The fixed foot of a 3 kg bench robot, whose arm turns on top of it. Origin: turning axis at bench level; x forward, z up; mm.
- Bench: four M10 bolts on a 150 square, 6 mm pins at (50, ±78), M6 earth bolt at (-56, -77).
- Reducer above: 85 spigot, end face at z 91, eight M4 screws from below on a 77 circle, 4 mm dowel at 0° on it.
- Turning skirt: 208 across, underside at z 127. Its dog, 14 radially, 18 along the circle and 14 deep, is centred at radius 94. It points forward at 0° and meets urethane blocks 17 × 15 × 16.5 when turned ±161°, with 8.5 kN.
- Connector plate 121 × 130 at x -156, centre z 67: M4 at ±54 across, 0 and ±59 up.
- Cables roll outside a pipe, 110 across and 4.2 thick, about the axis. They need 22 beyond it, wall lining included.
- Cable bracket: M3 at (-59.2, -31.2) and (-52.9, -39).
- Earth lead: M4 at (-60, 18). Zero pin: 6 mm at (-95, 0).
- Drive peaks: 167 N m tilting, 69 N m turning.
- 600 a year.

Reducer, cables and connectors all need room inside one stiff body, so I sand cast it in A356, with two cores, and mill the mating faces.

A central pedestal carries the reducer. It is 100 mm across with a 7 mm wall, and 167 N m bends it with only 167,000 / 44,500 = 3.8 MPa. The stop bends it harder: the reducer's bearing passes the 8.5 kN on to it about 110 mm above its root, which makes 935,000 / 44,500 = 21 MPa, still little for A356. The pedestal is open from below, so the eight screws can be driven up through its 8 mm roof.

Round it stands a drum with a 155 mm bore. That leaves 22.5 mm outside the pipe for the rolling cables. The drum opens at the rear into a box that ends in the connector plate's face.

The foot is 172 mm square and 12 mm thick, with milled seats for the bolts. Pockets milled 17 mm deep into the rear of the top hold the urethane blocks, so the dog's blow goes into the casting and not into a screw. Outer walls have 1° of draft.

CAD program (CadQuery, mm):

```python
"""Base."""

import math
import cadquery as cq

CLEAR = {3: 3.4, 4: 4.5, 6: 6.6}
PITCH = {3: 0.5, 4: 0.7, 5: 0.8, 6: 1.0, 8: 0.5}  # M8 is a fine thread; this part has none
RUN_OUT = 2  # pitches of core hole under a blind thread
LEAD_IN, SPOT_FACE, REAM_STOCK, REAM_RUN_OUT = 0.5, 1.5, 0.2, 1.5
DRAFT = 1

# the S reducer
S_FLANGE, S_PILOT, S_OUT = 8, 8, 20
S_OUT_D, S_OUT_PCD, S_OUT_BOLTS, S_OUT_DOWEL = 85, 77, 8, 4
DOWEL_GRIP = 0.02  # the hole that holds it is reamed so much under size

STOP_SCREW = 6
ZERO_DEPTH = 5
FOOT, FOOT_T, FOOT_HOLES = 172, 12, 150
DRUM_R, DRUM_BORE_R, DRUM_TOP, BASE_FLOOR = 85.5, 77.5, 126, 12
BOX_X, BOX_HALF, BOX_TOP, BOX_STEP, BOX_WALL = -156, 63, 133, 111, 8
LUG_HALF, STOP_R = 20, 95
S_BUFFER = (17, 15, 16.5)
S_BUFFER_FLOOR = 109
S_BUFFER_ANGLE = 165
S_BUFFER_BACK = 18
PEDESTAL_R, PEDESTAL_BORE_R = 50, 43
SKIRT_Z = 127
S_SEAT = SKIRT_Z - S_FLANGE - S_PILOT - S_OUT
PEDESTAL_ROOF = S_SEAT - 8 - SPOT_FACE
PANEL = cq.Plane(origin=(BOX_X, 0, 67), xDir=(0, -1, 0), normal=(-1, 0, 0))
PANEL_SPOTS = [(u, v) for u in (-54, 54) for v in (-59, 0, 59)]
LOOP_R, LOOP_ANGLE, LOOP_LEAD = 55.7, 219, 8  # the harness loop round the pedestal is tied on a tangent, so far from where that touches
FOOT_SPOTS = [(x, y) for x in (-FOOT_HOLES / 2, FOOT_HOLES / 2) for y in (-FOOT_HOLES / 2, FOOT_HOLES / 2)]


def rounded(workplane, corners):
    """A polygon through corners (x, y, radius), anticlockwise."""
    points = [cq.Vector(x, y) for x, y, _ in corners]
    for k, (_, _, r) in enumerate(corners):
        point = points[k]
        a = (points[k - 1] - point).normalized()
        b = (points[(k + 1) % len(points)] - point).normalized()
        half = a.getAngle(b) / 2
        start = point + a * (r / math.tan(half)) if r else point
        workplane = workplane.lineTo(start.x, start.y) if k else workplane.moveTo(start.x, start.y)
        if r:
            middle = point + (a + b).normalized() * (r / math.sin(half) - r)
            end = point + b * (r / math.tan(half))
            workplane = workplane.threePointArc((middle.x, middle.y), (end.x, end.y))
    return workplane.close()


def oblong(workplane, x0, x1, y0, y1, r):
    return rounded(workplane, [(x0, y0, r), (x1, y0, r), (x1, y1, r), (x0, y1, r)])


def turned(workplane):
    return workplane.revolve(360, (0, 0, 0), (0, 1, 0))


def drilled(z, spots, d, depth):
    """Plain upright holes, from z upward"""
    return cq.Workplane(origin=(0, 0, z)).pushPoints(spots).circle(d / 2).extrude(depth)


def blind(plane, spots, d, depth, core, end):
    """Blind holes with a core hole of radius core below the finished depth"""
    tip = end + core * math.tan(math.radians(20))
    wall = [(0, 0), (d / 2, 0), (d / 2, -depth), (core, -depth), (core, -end), (0, -tip)]
    tool = turned(cq.Workplane("XZ").polyline(wall).close()).val()
    return cq.Workplane(plane).pushPoints(spots).eachpoint(lambda loc: tool.moved(loc), True)


def base_foot():
    above = [(DRUM_R - 0.5, FOOT_T, 3), (FOOT, FOOT_T, 0), (FOOT, 2 * FOOT_T, 0), (DRUM_R - 0.5, 2 * FOOT_T, 0)]
    height = FOOT_T + 5
    return (
        oblong(cq.Workplane(), -FOOT / 2, FOOT / 2, -FOOT / 2, FOOT / 2, 11).extrude(height, taper=DRAFT)
        .union(oblong(cq.Workplane(), -26, 26, -FOOT / 2 - 3, FOOT / 2 + 3, 2).extrude(height, taper=DRAFT))
        .union(oblong(cq.Workplane(), 0, FOOT / 2 + 3, -26, 26, 2).extrude(height, taper=DRAFT))
        .cut(turned(rounded(cq.Workplane("XZ"), above)))
    )


def on_box_rim(edge):
    box = edge.BoundingBox()
    return box.zmin > BOX_STEP - 1 and box.xlen > 0.01


def on_drum_joint(edge):
    """Where the connector box runs into the drafted drum"""
    p = edge.positionAt(0.5)
    r = DRUM_R + 0.1 - p.z * math.tan(math.radians(DRAFT))
    return p.x < 0 and 1 < p.z < DRUM_TOP - 1 and abs(math.hypot(p.x, p.y) - r) < 0.1


def base_outside():
    side = [(-40, 54, 0), (-80, 54, 5), (-90, BOX_HALF, 9), (BOX_X - 10, BOX_HALF, 0)]
    above = [(BOX_X - 30, BOX_TOP, 0), (-115, BOX_TOP, 8), (-102, BOX_STEP, 5), (100, BOX_STEP, 0), (100, 150, 0), (BOX_X - 30, 150, 0)]
    outline = side + [(x, -y, r) for x, y, r in side[::-1]]
    return (
        rounded(cq.Workplane(), outline).extrude(BOX_TOP + 5, taper=DRAFT)
        .cut(rounded(cq.Workplane("XZ", origin=(0, 100, 0)), above).extrude(200))
        .cut(cq.Workplane(origin=(BOX_X - 10, 0, 75)).box(20, 200, 200))
        .edges().filter(on_box_rim).fillet(4)
        .union(cq.Workplane().circle(DRUM_R + 0.1).extrude(DRUM_TOP, taper=DRAFT))
        .edges().filter(on_drum_joint).fillet(3)
        .union(
            oblong(cq.Workplane(origin=(0, 0, BOX_STEP - 5)), -118, -70, -LUG_HALF, LUG_HALF, 3)
            .extrude(DRUM_TOP - BOX_STEP + 5, taper=DRAFT)
        )
        .union(base_foot())
    )


def base_window():
    """The opening behind the connector plate"""
    right = [(0, -56.5, 0), (48, -55.5, 5), (48, 56, 5), (0, 57, 0)]
    corners = right + [(-u, v, r) for u, v, r in right[-2:0:-1]]
    return rounded(cq.Workplane(PANEL).workplane(offset=-12), corners).extrude(12)


def base_room():
    """The gap round the pedestal in which the harness rolls, and the connector box"""
    ring = [(0, S_SEAT + 3, 0), (PEDESTAL_R, S_SEAT + 3, 2), (PEDESTAL_R, BASE_FLOOR, 3), (DRUM_BORE_R, BASE_FLOOR, 3), (DRUM_BORE_R, DRUM_TOP + 3, 0), (0, DRUM_TOP + 3, 0)]
    box = [(BOX_X + 8, BASE_FLOOR, 4), (-92, BASE_FLOOR, 4), (-92, BOX_STEP - BOX_WALL, 4), (-106, BOX_STEP - BOX_WALL, 8), (-119, BOX_TOP - BOX_WALL, 4),
           (BOX_X + 8, BOX_TOP - BOX_WALL, 4)]
    half = BOX_HALF - BOX_WALL - 1
    box_room = (
        rounded(cq.Workplane("XZ", origin=(0, half, 0)), box).extrude(2 * half)
        .faces("|Y").edges().fillet(3)
    )
    passage = oblong(cq.Workplane("YZ", origin=(-98, 0, 0)), -45, 45, BASE_FLOOR + 1, BOX_STEP - 9, 8).extrude(45)
    bosses = (
        cq.Workplane(PANEL).workplane(offset=-14)
        .pushPoints([(u * 1.04, v * 1.02) for u, v in PANEL_SPOTS])
        .circle(7).extrude(14)
    )
    return (
        turned(rounded(cq.Workplane("XZ"), ring))
        .union(box_room)
        .union(passage)
        .cut(bosses)
        .union(base_window())
    )


def pedestal_room():
    """Open from below, for the screws of the S reducer"""
    return cq.Workplane().circle(PEDESTAL_BORE_R).extrude(PEDESTAL_ROOF)


part = base_outside().cut(base_room()).cut(pedestal_room())

# floor bolts and their seats, floor pins, earth bolt
part = (
    part.cut(drilled(0, FOOT_SPOTS, 11, FOOT_T))
    .cut(drilled(FOOT_T - 0.5, FOOT_SPOTS, 20, 0.5))
    .cut(drilled(0, [(50, -78), (50, 78)], 6, FOOT_T))
    .cut(drilled(0, [(-56, -77)], 6, FOOT_T))
)

# screw seat, output screws, output pilot and output dowel
screws = (
    cq.Workplane(origin=(0, 0, S_SEAT - 8))
    .polarArray(S_OUT_PCD / 2, 180 / S_OUT_BOLTS, 360, S_OUT_BOLTS)
    .circle(CLEAR[4] / 2).extrude(8)
)
pilot_r = S_OUT_D / 2
pilot = turned(
    cq.Workplane("XZ")
    .polyline([(0, S_SEAT), (pilot_r, S_SEAT), (pilot_r, S_SEAT + 3 - LEAD_IN), (pilot_r + LEAD_IN, S_SEAT + 3), (0, S_SEAT + 3)])
    .close()
)
part = (
    part.cut(drilled(PEDESTAL_ROOF, [(0, 0)], 85, SPOT_FACE))
    .cut(screws)
    .cut(pilot)
    .cut(drilled(S_SEAT - 8, [(S_OUT_PCD / 2, 0)], S_OUT_DOWEL - DOWEL_GRIP, 8))
)

# buffer pockets
for way in (1, -1):
    pocket = (
        cq.Workplane(origin=(STOP_R, way * (S_BUFFER_BACK - S_BUFFER[1]), S_BUFFER_FLOOR))
        .rect(S_BUFFER[0] + 3, 2 * S_BUFFER[1])
        .extrude(DRUM_TOP - S_BUFFER_FLOOR)
        .edges("|Z").fillet(3)
        .rotate((0, 0, 0), (0, 0, 1), way * S_BUFFER_ANGLE)
    )
    part = part.cut(pocket)

# zero, bond, bracket and panel
zero = blind(
    cq.Plane(origin=(0, 0, DRUM_TOP)), [(-STOP_R, 0)], STOP_SCREW, ZERO_DEPTH,
    (STOP_SCREW - REAM_STOCK) / 2, ZERO_DEPTH + REAM_RUN_OUT,
)
bracket = (
    drilled(0, [(-LOOP_R - 10, LOOP_LEAD - 5), (-LOOP_R - 10, LOOP_LEAD + 5)], 3, BASE_FLOOR)
    .rotate((0, 0, 0), (0, 0, 1), LOOP_ANGLE + 180)
)
panel = blind(PANEL, PANEL_SPOTS, 4, 8.5, (4 - PITCH[4]) / 2, 8.5 + RUN_OUT * PITCH[4])
part = (
    part.cut(zero)
    .cut(drilled(0, [(-60, 18)], 4, BASE_FLOOR))
    .cut(bracket)
    .cut(panel)
)

result = part
```
